Top plate of a small indoor robot; everything on the robot's back is screwed to it. x from the centre line, y from the rear edge, in mm.
- It covers a body 390 wide and 408 long, whose front corners are cut away for the wheels beyond x ±135, y 265. Body threads, M3: 0/6, 0/402, ±102/6, ±121/82, ±189/101, ±189/180, ±189/259, ±128/265, ±84/402.
- Casters: M8 on 41 × 56 about ±166/36.
- Handle: M5 from below at ±69.5/28; 160 N toward the rear, 54 above the plate.
- Meter cradle: M3 from above at ±30/200, ±30/352. Cable clip: the same at 7/156.
- Sensor hood: M3 from below at −115/322, −115/356.
- Plugs pass through: 10 × 7.5 at 0/133, 4.2 × 9.7 at −88/336.

A hand may lean on it with 250 N at 0/115.5. Keep it light, as the robot is carried. The shop's largest print bed is 400 × 350. Yearly need: 20.

At 408 mm the plate is longer than the print bed, so it is routed from ABS sheet. ABS cuts cleanly and weighs well under half as much as aluminium of the same thickness.

The thickness is 5 mm: cradle and clip are screwed from above, and that takes brass inserts 4 mm long. The leaning load falls on the wide span in the middle, which keeps its full thickness; the sag there is to be tested. Elsewhere eight pockets, 2 mm deep, are cut from below and save about 80 g. None lies under the handle or the casters.

The 16 holes over the body are 3.8 wide for M3, as a printed body strays by up to 0.8 mm over this length. The two cable slots, 11 × 9 and 10 × 14, let the plugs through and are chamfered on both faces so that they do not cut the leads. The top edge has a 1 mm bevel.

The part in CadQuery (millimetres):

```python
"""Deck."""

import cadquery as cq

SIDES = (1, -1)  # right, left


def both(*points):
    """Each point on the right, then on the left."""
    return [(s * x, *rest) for x, *rest in points for s in SIDES]


def grid(x, y, across, along):
    """The corners of a rectangle about x, y."""
    return [(x + i * across / 2, y + j * along / 2) for i in SIDES for j in SIDES]


WIDTH, LENGTH = 390, 408
NOTCH_X, NOTCH_Y = 135, 265  # inner corner of the wheel notches
CORNER_R, NOTCH_R = 5, 2
DECK_T = 5
DECK_BEVEL = 1
EDGE = 0.5  # broken edges and lead-ins
DECK_SCREWS = [(0, 6), (0, 402), *both((102, 6), (121, 82), (189, 101), (189, 180), (189, 259), (128, 265), (84, 402))]
INSERTS = {2.5: (3.5, 4), 3: (4, 5.7), 4: (5.6, 8.1), 5: (6.4, 9.5)}  # thread: hole, length
CLEAR = {3: 3.4, 4: 4.5, 5: 5.5, 8: 9}
WIDE_CLEAR = {3: 3.8, 4: 4.8}  # thread: hole, with room for the stray of a printed body
CASTER_X = 166
CASTER_Y = 36
BOLT_PITCH = (41, 56)
CASTER_BOLTS = [p for s in SIDES for p in grid(s * CASTER_X, CASTER_Y, *BOLT_PITCH)]
HANDLE_Y = 28
HANDLE_SPAN = 139
CRADLE_Y = 276
CRADLE_SCREWS = grid(0, 0, 60, 152)
SLOT_Y, SLOT, SLOT_R = 133, (11, 9), 2
CLIP_X = -2
CLIP_Y = 156
CLIP_REACH = 9
HOOD_X, HOOD_Y, HOOD = -111, 339, (35, 55, 49)
HOOD_SCREWS = [(-4, -17), (-4, 17)]
LIDAR_SOCKET = (-3, -10, 2.8)
LIDAR_SLOT = (10, 14)
LIDAR_X = HOOD_X + HOOD[0] / 2
LIDAR_WAY = (LIDAR_X + EDGE + LIDAR_SLOT[0] / 2, HOOD_Y + LIDAR_SOCKET[0])  # its lead's slot in the deck
SLOTS = {(0, SLOT_Y): SLOT, LIDAR_WAY: LIDAR_SLOT}  # each lets its lead's plug through, and is chamfered on both faces
POCKET_DEEP, POCKET_R = 2, 6  # the deck is routed from sheet, as it is larger than the printer's bed
POCKETS = {  # size: middles; the middle of the wide span keeps its full thickness
    (80, 68): both((141, 143), (141, 217)),
    (70, 64): both((43, 311)),
    (108, 34): both((66, 376)),
}


def rounded(size, middle, radius, height):
    """A block with rounded corners, standing on the deck's underside."""
    return cq.Workplane("XY").center(*middle).rect(*size).extrude(height).edges("|Z").fillet(radius)


HANDLE_SEATS = both((HANDLE_SPAN / 2, HANDLE_Y))
CRADLE_SEATS = [(x, CRADLE_Y + y) for x, y in CRADLE_SCREWS]
HOOD_SEATS = [(HOOD_X + x, HOOD_Y + y) for x, y in HOOD_SCREWS]
CLIP_SEAT = (CLIP_X + CLIP_REACH, CLIP_Y)
DECK_HOLES = {CLEAR[3]: HOOD_SEATS, WIDE_CLEAR[3]: DECK_SCREWS, INSERTS[3][0]: [*CRADLE_SEATS, CLIP_SEAT], CLEAR[5]: HANDLE_SEATS, CLEAR[8]: CASTER_BOLTS}

half = [(WIDTH / 2, 0), (WIDTH / 2, NOTCH_Y), (NOTCH_X, NOTCH_Y), (NOTCH_X, LENGTH)]
deck = (
    cq.Workplane("XY")
    .polyline([*half, *[(-x, y) for x, y in reversed(half)]])
    .close()
    .extrude(DECK_T)
    .edges("|Z").edges(">>Y[1]").fillet(NOTCH_R)
    .edges("|Z").edges("<Y or >Y").fillet(CORNER_R)
    .faces(">Z").edges().chamfer(DECK_BEVEL)
)

for (x, y), (w, h) in SLOTS.items():
    around = cq.selectors.BoxSelector((x - w / 2 - 1, y - h / 2 - 1, -1), (x + w / 2 + 1, y + h / 2 + 1, DECK_T + 1))
    deck = deck.cut(rounded((w, h), (x, y), SLOT_R, DECK_T))
    deck = deck.faces("<Z or >Z").edges(around).chamfer(EDGE)

for size, middles in POCKETS.items():
    for middle in middles:
        deck = deck.cut(rounded(size, middle, POCKET_R, POCKET_DEEP))

for d, seats in DECK_HOLES.items():
    deck = deck.cut(cq.Workplane("XY").pushPoints(seats).circle(d / 2).extrude(DECK_T))

result = deck
```
